A gearbox on a wheel axle is kept from turning by an arm, and the arm's end is pinned between two lugs on a cross member. Design the lug; one shape should serve both places.

Origin is the pin's axis, which lies across the cart. The cross member's flat back is vertical, 90 away, and reaches from 65 below the axis to 185 above. The pin is 32 in diameter. Its head, 78 across, lies on one lug's outer face, held by two M8 screws 28 above and 28 below the axis. The arm's eye, 68 in radius, sits between the lugs on a sleeve 80 long that needs 3 of float at each end.

The arm pushes and pulls horizontally, square to the cross member: 22 kN in normal running, 32 kN at a start, reversing with travel. The pin must slide through both by hand. 120 a year.

Start with the pull of 32 kN, half to each lug. I use 20 mm S235 with a 50 mm radius round the pin. The pin presses 32,000 / (2 × 32 × 20) = 25 MPa. Across the pin hole and both screw holes 52 mm of width is left: 16,000 / (52 × 20) = 15 MPa. The low figures suit a load that reverses.

The round end also gives the 78 mm head a full land. Behind it the lug runs straight back, 100 mm high, to the cross member 90 mm away, so the weld is as long as the lug is high.

The outline is laser-cut. Welding would tilt two finished bores against each other, so each pair is drilled and reamed to 32 mm in line afterwards, then tapped M8. Every lug has the screw holes, so there is only one piece to stock.

The part in FreeCAD (millimetres):

```python
"""Torque lug."""

import FreeCAD as App
import Part
from FreeCAD import Vector

AXLE_X = 1510
ARM_MEMBER_X = AXLE_X - 130  # the cross member that holds the torque arms
CROSS_CHANNEL = (250, 80, 10)
ARM_BUSH = (32, 90, 80)
LUG_R = 50
LUG_T = 20
ARM_PIN_SCREWS = [(0, -28), (0, 28)]


def pierce(shape, d, at):
    return shape.cut([Part.makeCylinder(d / 2, LUG_T, Vector(x, y, 0)) for x, y in at])


reach = AXLE_X - ARM_MEMBER_X - CROSS_CHANNEL[1] / 2
sides = Part.makePolygon([
    Vector(0, LUG_R, 0),
    Vector(-reach, LUG_R, 0),
    Vector(-reach, -LUG_R, 0),
    Vector(0, -LUG_R, 0),
])
nose = Part.Arc(Vector(0, -LUG_R, 0), Vector(LUG_R, 0, 0), Vector(0, LUG_R, 0)).toShape()
lug = Part.Face(Part.Wire(sides.Edges + [nose])).extrude(Vector(0, 0, LUG_T))
lug = pierce(lug, ARM_BUSH[0], [(0, 0)])
lug = pierce(lug, 8, ARM_PIN_SCREWS)

result = lug
Part.show(result)
```
